On the end of a lead screw opposite its crank, this part stops the screw from being pulled through its bearing. The screw's plain end is 11.9 mm thick, reaches 31 mm past the thrust face and has a 5 mm cross hole 23.5 mm from that face. The face turns against a bronze flange 22 mm across, with 4.2 kN, or 8 kN against a stop. A coil spring, 16.5 mm outside, must fit round the screw and press on the same flange; it is 16 mm long when fitted, with 1 mm of end play open. Mechanics also want to turn the screw here with a common spanner. 10,000 a year, in oil and damp.

The crank reverses all the time, so a threaded fixing could unscrew. I use a plain 12 mm bore and a 5 mm cross hole for a spring pin, which takes 17.5 kN in double shear. The pin enters square to a flat, so the drill doesn't wander.

The outer end is a 24 mm hexagon, 15 mm long, for a stock spanner. Toward the bearing it becomes a round collar, 23 mm across and 16 mm long, with a pocket 17 mm wide and 15 mm deep. The pocket holds the spring and, with 1 mm of play, gives it its 16 mm. The rim left round it bears on the flange from 17 to 22 mm: 8,000 / 153 = 52 MPa.

It is turned in one piece from mild steel hexagon bar, reamed, cross-drilled and zinc plated.

The model, in CadQuery:

```python
"""End nut."""

from math import cos, radians, tan
import cadquery as cq

CHAMFER = 0.5
PIN_D = 5
BORE = 12
HEX_AF, HEX_L, COLLAR_D, COLLAR_L = 24, 15, 23, 16
RECESS_D = 17
NUT_RECESS = 15


def hexagon(across_flats, height):
    """A hexagon on z = 0, flats facing Y, its corners chamfered at 30 degrees."""
    r = across_flats / 2
    corner = r / cos(radians(30))
    drop = (corner - r) * tan(radians(30))
    blank = cq.Workplane("XY").polygon(6, 2 * corner).extrude(height)
    envelope = (
        cq.Workplane("XZ")
        .polyline([(0, 0), (r, 0), (2 * corner - r, 2 * drop), (2 * corner - r, height - 2 * drop), (r, height), (0, height)])
        .close()
        .revolve(360, (0, 0, 0), (0, 1, 0))
    )
    return blank.intersect(envelope)


nut = (
    cq.Workplane("XY")
    .circle(COLLAR_D / 2)
    .extrude(COLLAR_L)
    .faces("<Z")
    .edges()
    .chamfer(CHAMFER)
    .union(hexagon(HEX_AF, HEX_L).translate((0, 0, COLLAR_L)))
    .faces("<Z")
    .workplane(origin=(0, 0, 0))
    .cboreHole(BORE, RECESS_D, NUT_RECESS)
)

pin_hole = (
    cq.Workplane("XZ")
    .center(0, COLLAR_L + HEX_L / 2)
    .circle(PIN_D / 2)
    .extrude(HEX_AF, both=True)
)

result = nut.cut(pin_hole)
```
